The steel cover of a plug-in power supply must touch the roof of its metal bay, so that electrical noise stays inside. Two identical contacts per unit do this, 1,000,000 a year. Measure from the cover's front edge.

- Cover: 1 mm steel, with a slot 6.8 wide and 3 long, centred 15.5 mm behind the edge.
- A fan frame stands 0.7 mm in front of the edge and 1.9 mm above the cover.
- Bay roof: 2.5 mm above the cover. The unit slides in with the slot end leading, so the roof's edge arrives from that side.
- The contact goes on by hand from the front, before the fan is beside it, and needs no tools.
- It must survive repeated swaps without catching or setting.

A contact that is pressed by only 0.6 mm has to be thin, so this one is hard 301 stainless strip, 0.1 thick and 6 wide, from a progressive die.

- A fold grips the cover's edge. Its gap is 0.9 on 1 mm sheet, so it holds itself. It stands 0.55 in front of the edge, and the fan then shuts it in.
- An arch rises to 3.1 above the cover, 7.5 behind the edge. The roof presses it by 0.6, and its rear slope then rests on the slot's near edge, which stiffens the arch. Its force, and whether it sets over many swaps, are to be tested.
- The long slope, 8 mm, faces the arriving roof. Its tip lies below the cover's surface in the slot, so the roof's edge can't lift it, and it slides there as the arch flattens.

The part in CadQuery (millimetres):

```python
"""Earthing spring. Origin: the middle of the cover's edge, which the fold grips. The arch presses on the bay's roof, and its tip slides in a slot."""

import cadquery as cq

H = 38.1
T = 1  # sheet
FAN = 40
FAN_Z = FAN / 2
SPRING_T = 0.1
SPRING_GAP = 0.9
SPRING_W = 6
SPRING_PROUD = 1.2  # above the fan, so that a roof which clears the fan presses them
SPRING_CREST, SPRING_L = 7.5, 15.5  # from the cover's edge

r, crest = (SPRING_GAP + SPRING_T) / 2, FAN_Z + FAN / 2 + SPRING_PROUD - (H - T / 2)
points = [(5, -r), (-r, -r), (-r, r), (2, r), (SPRING_CREST, crest), (SPRING_L, -0.1)]
path = cq.Wire.makePolygon([cq.Vector(0, y, z) for y, z in points]).fillet(4.5 * SPRING_T)

spring = cq.Workplane("XZ", origin=(0, 5, -r)).rect(SPRING_W, SPRING_T).sweep(path)

result = spring
```
